The left leg of an exoskeleton hangs on a flat arm that runs from a hub behind the pelvis forward to the hip. Cables and screw heads lie open on the arm's outer face and need a cover.

Datum: hip axis; x forward, y up, w outward; mm.

- Arm's outer face: w 19; round the hub at (−182,62) its radius is 56
- Cover screws: M3 threads at (−102,74), (−63,62), (−87,30)
- Cables round the hub rise to w 32; at (−134,75) they go through the arm's outer face, and run on inside the arm
- A spindle with a 20 mm collar stands at the hub; it carries a 72 mm cap whose underside is at w 46.5
- Four M6 cap screws, 10 mm heads, at ±17.5, ±19 from the hub, hold the leg; they must be reached with the cover on
- The thigh's disc, radius 70, turns about the hip axis
- Knocks and wiping; 100 a year, no mould

A round hub that blends into a tapering arm would take long to mill, and there is no mould at this volume, so it is sintered in nylon and painted.

Over the hub the cover is a drum of the arm's own 56 mm radius, with 2.5 mm walls, rising to w 52. A recess 73 mm wide lets the cap sit in its top, with its floor at w 46, half a millimetre under the cap. Below that floor the inside is open to w 43.5, which leaves over 11 mm above the cables.

Four 11 mm holes go through the recess. With the cap off, a key reaches the M6 screws and the leg comes away with the cover still fitted; with the cap on, the holes can't be seen. A 25 mm hole clears the spindle's collar.

Toward the hip the shell gets lower, and ends in an arc of 71.5 mm radius, 1.5 mm from the turning disc. Three bosses stand on the arm for the M3 screws.

The part in CadQuery (millimetres):

```python
"""Left arm cover, from the hip axis. It is built as the right one, with z outward, and then mirrored: in the result z points inward, so w = -z."""

import math
import cadquery as cq

CLEAR = {3: 3.4, 4: 4.5, 5: 5.5, 6: 6.6, 8: 9}
CAP_HEAD = {3: 5.5, 4: 7, 5: 8.5, 6: 10, 8: 13}
DISC_R = 70
ARM_Z = (9, 19)
HUB = (-182, 62)
HUB_R = 56
HUB_TOP = 52
CAP_D = 72
HUB_SCREWS = [(HUB[0] + x, HUB[1] + y) for x in (-17.5, 17.5) for y in (-19, 19)]
ARM_SCREWS = [(-102, 74), (-63, 62), (-87, 30)]


def boss(d, z0, z1, at=((0, 0),)):
    return cq.Workplane("XY", origin=(0, 0, z0)).pushPoints(list(at)).circle(d / 2).extrude(z1 - z0)


def turned(profile):
    """Revolves a closed profile of (radius, z) about the hub's axis."""
    return cq.Workplane("XZ", origin=(*HUB, 0)).polyline(profile).close().revolve(360, (0, 0), (0, 1))


def section(x, y0, y1, z1, mid, n=4):
    """The outline across X at x: y0 to y1 wide at height mid, flat below and z1 high; n: 2 is an ellipse, 6 nearly square."""
    y, half, high = (y0 + y1) / 2, (y1 - y0) / 2, z1 - mid
    turns = [k * math.pi / 400 for k in range(401)]
    rise = [abs(math.sin(t)) ** (2 / n) if 0 < k < 400 else 0 for k, t in enumerate(turns)]
    fine = [cq.Vector(x, y + half * math.copysign(abs(math.cos(t)) ** (2 / n), math.cos(t)), mid + high * r) for t, r in zip(turns, rise)]
    run = [0]
    for a, b in zip(fine, fine[1:]):
        run.append(run[-1] + (b - a).Length)
    points = [fine[0]]
    for k in range(1, 12):
        s = run[-1] * k / 12
        i = sum(r <= s for r in run) - 1
        points.append(fine[i] + (fine[i + 1] - fine[i]) * ((s - run[i]) / (run[i + 1] - run[i])))
    points.append(fine[-1])
    ways = [cq.Vector(0, 0, way * run[-1] / 12) for way in (1, -1)]
    arch = cq.Edge.makeSpline(points, tangents=ways, parameters=[float(k) for k in range(13)], scale=False)
    return cq.Wire.assembleEdges([arch, cq.Edge.makeLine(points[-1], points[0])])


def even(rows, count):
    """Rows at even steps, on curves that pass through the given ones and never overshoot them."""
    steps = [math.hypot(b[0] - a[0], max(abs(v - u) for u, v in zip(a[1:], b[1:]))) for a, b in zip(rows, rows[1:])]
    rates = [[(v - u) / h for u, v in zip(a, b)] for a, b, h in zip(rows, rows[1:], steps)]
    slopes = [rates[0], *([2 * p * q / (p + q) if p * q > 0 else 0 for p, q in zip(a, b)] for a, b in zip(rates, rates[1:])), rates[-1]]
    out = []
    for i in range(count):
        s, k = i * sum(steps) / (count - 1), 0
        while k < len(steps) - 1 and s > steps[k]:
            s, k = s - steps[k], k + 1
        t, h = s / steps[k], steps[k]
        out.append([(1 + 2 * t) * (1 - t) ** 2 * a + t * (1 - t) ** 2 * h * p + t * t * (3 - 2 * t) * b + t * t * (t - 1) * h * q for a, b, p, q in zip(rows[k], rows[k + 1], slopes[k], slopes[k + 1])])
    return out


def body(rows, mid, at, count):
    """A smooth solid along X through rows (x, y0, y1, z1), with its flat side at height mid."""
    solid = cq.Solid.makeLoft([section(*r, mid) for r in even(rows, count)])
    return cq.Workplane(obj=solid.moved(cq.Location(at)))


ARM_SHELL = [(0, -46, 52, 47), (35, -37, 58, 45), (55, -21, 60, 38), (75, -7, 60, 30), (100, -12, 55, 26), (140, -24, 42, 25)]


def make_right_arm_cover():
    z0, top = ARM_Z[1], HUB_TOP
    way = cq.Plane(origin=(*HUB, 0), xDir=(-HUB[0], -HUB[1], 0), normal=(0, 0, 1))
    hub = (
        turned([(0, z0), (HUB_R, z0), (HUB_R, top - 12), (HUB_R - 7, top - 3), (45, top), (42, top), (41, top - 2), (CAP_D / 2 + 0.5, top - 2), (CAP_D / 2 + 0.5, top - 6), (0, top - 6)])
        .edges("%CIRCLE")
        .filter(lambda e: e.radius() > HUB_R - 8 and e.Center().z > z0 + 1)
        .fillet(6)
    )
    room = turned([(0, z0), (HUB_R - 2.5, z0), (HUB_R - 2.5, top - 14), (HUB_R - 8, top - 8.5), (0, top - 8.5)])
    below = cq.Workplane("XY").box(300, 250, z0, centered=False).translate((-300, -50, 0))
    inside = body([(x, a + 6, b - 6, high - 3) for x, a, b, high in ARM_SHELL[1:]], z0 - 2, way, 12)
    return (
        body(ARM_SHELL, z0 - 2, way, 14)
        .cut(below)
        .cut(boss(2 * HUB_R - 16, z0, top, [HUB]))
        .union(hub)
        .cut(room)
        .cut(inside)
        .cut(boss(2 * DISC_R + 3, 0, top))
        .union(boss(8, z0, z0 + 4, ARM_SCREWS[1:]))
        .union(boss(8, z0, z0 + 9, ARM_SCREWS[:1]))
        .cut(boss(CLEAR[3], z0, top, ARM_SCREWS))
        .cut(boss(6.2, z0 + 3, top, ARM_SCREWS))
        .cut(boss(25, z0, top, [HUB]))
        .cut(boss(CAP_HEAD[6] + 1, z0, top, HUB_SCREWS))
    )


part = make_right_arm_cover()

result = part.mirror("XY")
```
